Design the panel that carries a drone's hand controls: main plug, start button and mushroom stop. It stands upright between two 2 mm plates whose inner faces are 40 mm apart. Each plate has two round-ended slots, 18.4 by 2.25, centred 40 mm either side of the panel's middle.

The plug's socket has a body 22 by 12 that passes through the panel, and a flange 44 by 16 in front with two M4 threads 34 apart. Both switches have M16 barrels, with nuts 19 across flats behind. The start bezel is 18 across and the mushroom 26.

The shell leaves an opening 128 wide in front of the panel, centred on it. Put the stop at the end away from the plug, so a gloved hand finds it. Expect rain and hard slaps on the stop. Volume: 120 a year.

All three controls fit in one row, so a flat plate does the job: 2 mm 7075 sheet, laser-cut and anodised. The body is 144 by 40, with two 16 mm tabs on each long edge for the slots. The tabs hold both edges when someone slaps the stop.

From the middle, the socket sits at -38, start at 4 and stop at 38. The flange then ends at -60, inside the opening's 64. There is 11 mm between flange and start bezel, and 12 between the bezel and the mushroom, so a hand on the stop is unlikely to press start. Behind, the two nuts clear each other by 12 at their corners.

The socket's window is 23 by 13, half a millimetre clear all round, with 4.5 holes for its screws. The switch holes are 16.3. I cut no lightening windows. The controls cover only a quarter of the face, but the shell is open in front of it, and windows would let the rain through.

CAD program (CadQuery, mm):

```python
"""Switch panel."""

import cadquery as cq

CLEAR = {2: 2.4, 3: 3.4, 4: 4.5, 5: 5.5}
PLATE, DECK = 2, 20  # thickness; height of the plates' inner faces
TOP = DECK + PLATE
WEB_L, WEB_TAB, WEB_TAB_X = 144, 16, 40
MAIN_PLUG_X = -38
MAIN_PLUG_SCREW = 17
START_X = 4
STOP_X = 38
BUTTON_D = 16
MAIN_PLUG_SCREWS = [(MAIN_PLUG_X + side * MAIN_PLUG_SCREW, 0) for side in (-1, 1)]


def web():
    tabs = (
        cq.Workplane("XY")
        .rarray(2 * WEB_TAB_X, 1, 2, 1)
        .rect(WEB_TAB, 2 * TOP - 0.4)
        .extrude(PLATE)
    )
    return cq.Workplane("XY").rect(WEB_L, 2 * DECK).extrude(PLATE).union(tabs)


main_plug = (
    cq.Workplane("XY")
    .center(MAIN_PLUG_X, 0)
    .rect(23, 13)
    .extrude(PLATE)
    .edges("|Z")
    .fillet(1)
)

result = (
    web()
    .cut(main_plug)
    .faces(">Z")
    .workplane(origin=(0, 0, PLATE))
    .pushPoints(MAIN_PLUG_SCREWS)
    .hole(CLEAR[4])
    .faces(">Z")
    .workplane(origin=(0, 0, PLATE))
    .pushPoints([(START_X, 0), (STOP_X, 0)])
    .hole(BUTTON_D + 0.3)
)
```
